- First pinion of a servo's gear train, fixed to the motor's plain 1.0 mm h6 shaft.
- Distances from the motor's front face: bearing boss to 0.6, shaft end at 2.2, fixed roof at 2.4.
- Mating wheel: 43 teeth, module 0.2, 20°, shift -0.45, tip 8.82 mm; axis 5.32 mm away, face from 1.5 to 2.1. Ratio 4.3:1.
- The wheel is lowered into mesh along the shaft, from the free end.
- The motor is fitted with the pinion on it, through a 4 mm hole.
- 2.9 mN m at stall, up to 36,500 rpm, greased.
- Yearly need: 50,000.

A ratio of 4.3 to the 43-tooth wheel means ten teeth. At module 0.2 that leaves only 0.34 mm of metal between tooth root and bore, and the rim has to survive a press fit.

Brass suits this. The bore is reamed to 0.98 mm, 0.02 mm under the shaft, and the ductile rim stretches instead of cracking. Stall asks little of the grip: 2.9 mN m at 0.5 mm radius is 5.8 N, spread over about 4 mm² of bore.

The piece is cut from drawn pinion wire, so the teeth already exist and no gear cutting is needed. It is 1.5 mm long, more than the wheel's 0.6 mm face, to give the press fit length. It fills the shaft from 0.7 to 2.2 mm and clears the motor's boss.

The tooth ends are chamfered 0.2 mm at the top to lead in the wheel. A small countersink at the other end starts the pinion on the shaft.

The part in build123d (millimetres):

```python
"""Motor pinion. Stress-relieved at 260 C; the press then stretches its ductile rim by 2 % at most."""

import math
from collections import namedtuple
from build123d import *

Mesh = namedtuple("Mesh", "module pinion wheel pinion_tip wheel_tip thinning")  # the wheel's teeth are thinned
FIRST_MESH = Mesh(0.2, 10, 43, 2.56, 8.82, 0.035)
PRESSURE_ANGLE, SHIFT, DEDENDUM = 20, 0.45, 1.3
GEAR_LEAD_IN = 0.2
PINION_FACE = 1.5
PINION_BORE = 0.98
ON_BASE = (Align.CENTER, Align.CENTER, Align.MIN)


def level(z):
    return Plane.XY.offset(z)


def gear_outline(module, teeth, shift, tip_d, thinning=0, z=0, gap_first=False):
    """Involute teeth with fully rounded roots at height z, with a tooth on +x, or a gap."""
    angle, step = math.radians(PRESSURE_ANGLE), 2 * math.pi / teeth
    pitch_r, tip_r = module * teeth / 2, tip_d / 2
    base_r, root_r = pitch_r * math.cos(angle), pitch_r - module * (DEDENDUM - shift)
    thick = module * (math.pi / 2 + 2 * shift * math.tan(angle)) - thinning

    def half(r):
        lean = math.acos(min(base_r / r, 1))
        return thick / (2 * pitch_r) + math.tan(angle) - angle - math.tan(lean) + lean

    def polar(r, turn):
        return r * math.cos(turn), r * math.sin(turn)

    foot_r = max(base_r, root_r + base_r * (step / 2 - half(base_r)))
    radii = [foot_r + (tip_r - foot_r) * share for share in (0, 0.1, 0.3, 0.6, 1)]
    with BuildSketch(level(z)) as outline:
        with BuildLine():
            for k in range(teeth):
                middle = (k + gap_first / 2) * step
                rise, fall = ([polar(r, middle + side * half(r)) for r in radii] for side in (-1, 1))
                Spline(*rise)
                ThreePointArc(rise[-1], polar(tip_r, middle), fall[-1])
                Spline(*fall)
                ThreePointArc(fall[0], polar(root_r, middle + step / 2), polar(foot_r, middle + step - half(foot_r)))
        make_face()
    return outline.sketch


def pinion_outline(mesh):
    return gear_outline(mesh.module, mesh.pinion, SHIFT, mesh.pinion_tip)


def pinion(mesh, height):
    """The upper ends of its teeth are chamfered, to lead in the wheel that comes down past them."""
    tip_r = mesh.pinion_tip / 2
    with BuildPart() as teeth:
        extrude(pinion_outline(mesh), amount=height)
        with BuildSketch(Plane.XZ):
            Polygon((tip_r - GEAR_LEAD_IN, height), (tip_r + GEAR_LEAD_IN, height - 2 * GEAR_LEAD_IN), (tip_r + GEAR_LEAD_IN, height), align=None)
        revolve(axis=Axis.Z, mode=Mode.SUBTRACT)
    return teeth.part


with BuildPart() as gear:
    add(pinion(FIRST_MESH, PINION_FACE))
    Cylinder(PINION_BORE / 2, PINION_FACE, align=ON_BASE, mode=Mode.SUBTRACT)
    Cone(PINION_BORE / 2 + GEAR_LEAD_IN / 2, PINION_BORE / 2, GEAR_LEAD_IN / 2, align=ON_BASE, mode=Mode.SUBTRACT)

result = gear.part
```
